We need the motor pinion for the foot drives of a walking toy: two per robot, 240,000 a year. It meshes with a 23-tooth spur wheel of module 0.5, 20° pressure angle and no profile shift, at 11.25 mm centres. The wheel's face runs from 0 to 1.7 mm, measured from its side nearest the motor. The motor's nose, 6.1 mm across, ends at −0.4 mm; another wheel overhangs from +4.6 mm. The steel shaft is 2 mm, with a straight knurl, and turns at 13,000 rpm without load. Stalled, the motor gives 0.0037 N·m. The pinion goes on by a press to a set depth and must never slip. The gearbox is greased once and closed for life.

Centres of 11.25 mm at module 0.5 allow 45 teeth in all, so this pinion has 22. At that count no profile shift is needed. Acetal runs quietly in grease at motor speed, and moulding gives finished teeth at 240,000 a year.

Tooth load is tiny: 0.0037 / 0.0055 = 0.7 N even at stall. Grip on the shaft matters more. The bore is 1.92 mm, a 0.08 mm press over the knurl's crests, and both ends have a 0.3 mm lead-in so that the knurl doesn't shave the edge. Stall torque puts 3.7 N on the bore's surface, about 0.5 MPa over the 1.25 mm that grips.

The teeth run from +0.15 to +2.0 mm. This covers 1.55 mm of the wheel's face and leaves 0.55 mm to the motor's nose, where the stub of a pin gate in the flat side can stand without rubbing.

The model, in build123d:

```python
"""Fast pinion."""

import math
from build123d import *

def lean(degrees):
    return math.tan(math.radians(degrees))


def polar(r, degrees, at=(0, 0)):
    return (at[0] + r * math.cos(math.radians(degrees)), at[1] + r * math.sin(math.radians(degrees)))


GRIP = 0.08
PIN_D = 2
MODULE = 0.5
BACKLASH = 0.07
FAST_PINION = 22
FACE = 1.7
GATE_ROOM = 0.15
LEAD_IN = 0.3


def spun(profile, at=(0, 0), side=1):
    """A profile of (radius, height) revolved about Z; its ends are closed to the axis."""
    points = [(0, profile[0][1]), *profile, (0, profile[-1][1])]
    points = [(0.8 * r, 0.6 * r, side * z) for k, (r, z) in enumerate(points) if not k or (r, z) != points[k - 1]]
    return Pos(*at) * Solid.revolve(Face(Wire.make_polygon(points)), 360, Axis.Z)


def solid(shape):
    return Compound(shape) if isinstance(shape, list) else shape


def block(x0, y0, z0, x1, y1, z1):
    return Solid.make_box(abs(x1 - x0), abs(y1 - y0), abs(z1 - z0), Plane((min(x0, x1), min(y0, y1), min(z0, z1))))


def gear_outline(count, module, z, shift=0, more=0):
    """20 degree involute flanks, rounded roots and one tooth on +X, grown all round by more; small pinions have their tips shortened."""
    pitch, involute = count * module / 2, lambda a: math.tan(a) - a
    base, tip, foot = pitch * math.cos(math.radians(20)), pitch + module * (shift + (1 if count > 12 else 0.75)) + more, pitch + module * (shift - 1) + more
    half = lambda r: math.degrees((math.pi / 2 + 2 * shift * lean(20) - BACKLASH / module) / count + involute(math.radians(20)) - involute(math.acos(min(base / r, 1))) + more / base)
    low, edges = max(base, foot), []
    for k in range(count):
        at = lambda r, way, k=k: (*polar(r, 360 * k / count + way * half(r)), z)
        flank = lambda way: [at(r, way) for r in (low, (low + tip) / 2, tip)]
        root = (*polar(foot - 0.27 * module, 360 * (k + 0.5) / count), z)
        edges += [Edge.make_line(at(foot, -1), at(low, -1))] if low > foot else []
        edges += [Edge.make_three_point_arc(*flank(-1)), Edge.make_line(at(tip, -1), at(tip, 1)), Edge.make_three_point_arc(*flank(1)[::-1])]
        edges += [Edge.make_line(at(low, 1), at(foot, 1))] if low > foot else []
        edges.append(Edge.make_three_point_arc(at(foot, 1), root, at(foot, -1, k + 1)))
    return Wire(edges)


def teeth(count, module, z0, z1, shift=0):
    return Solid.extrude(Face(gear_outline(count, module, z0, shift)), (0, 0, z1 - z0))


def press_bore(z0, z1):
    """A bore for a knurled steel shaft, from z0 up to z1, with a lead-in at both ends."""
    r = (PIN_D - GRIP) / 2
    return spun([(r + 0.2, z0 - 1), (r + 0.2, z0), (r, z0 + LEAD_IN), (r, z1 - LEAD_IN), (r + 0.2, z1), (r + 0.2, z1 + 1)])


def pressed(part, z0, z1):
    """Its core pins meet in the middle."""
    for cut, z in ((hollow, z0 - 2), (sink, z1 + 2)):
        cut(part, solid(press_bore(z0, z1) & block(-3, -3, z, 3, 3, (z0 + z1) / 2)))


def feature(part, formed_by, shapes):
    shapes = [s for shape in shapes for s in shape.solids()]
    if shapes:
        add(shapes, mode=Mode.ADD if formed_by == "melt" else Mode.SUBTRACT)
        part.features = [*getattr(part, "features", []), (formed_by, shapes)]


def grow(part, *shapes):
    """Add material."""
    feature(part, "melt", shapes)


def hollow(part, *shapes):
    """Cut from the hidden side."""
    feature(part, "core", shapes)


def sink(part, *shapes):
    """Cut from the side that shows."""
    feature(part, "cavity", shapes)


def done(part, side=1, parting=0):
    piece = part.part
    piece.features, piece.side, piece.parting, piece.slide = part.features, side, parting, getattr(part, "slide", None)
    return piece


count = FAST_PINION
shift = 0
long = FACE + 0.3

with BuildPart() as part:
    grow(part, teeth(count, MODULE, GATE_ROOM, long, shift))
    pressed(part, GATE_ROOM, long)

result = done(part, 1, GATE_ROOM)
```
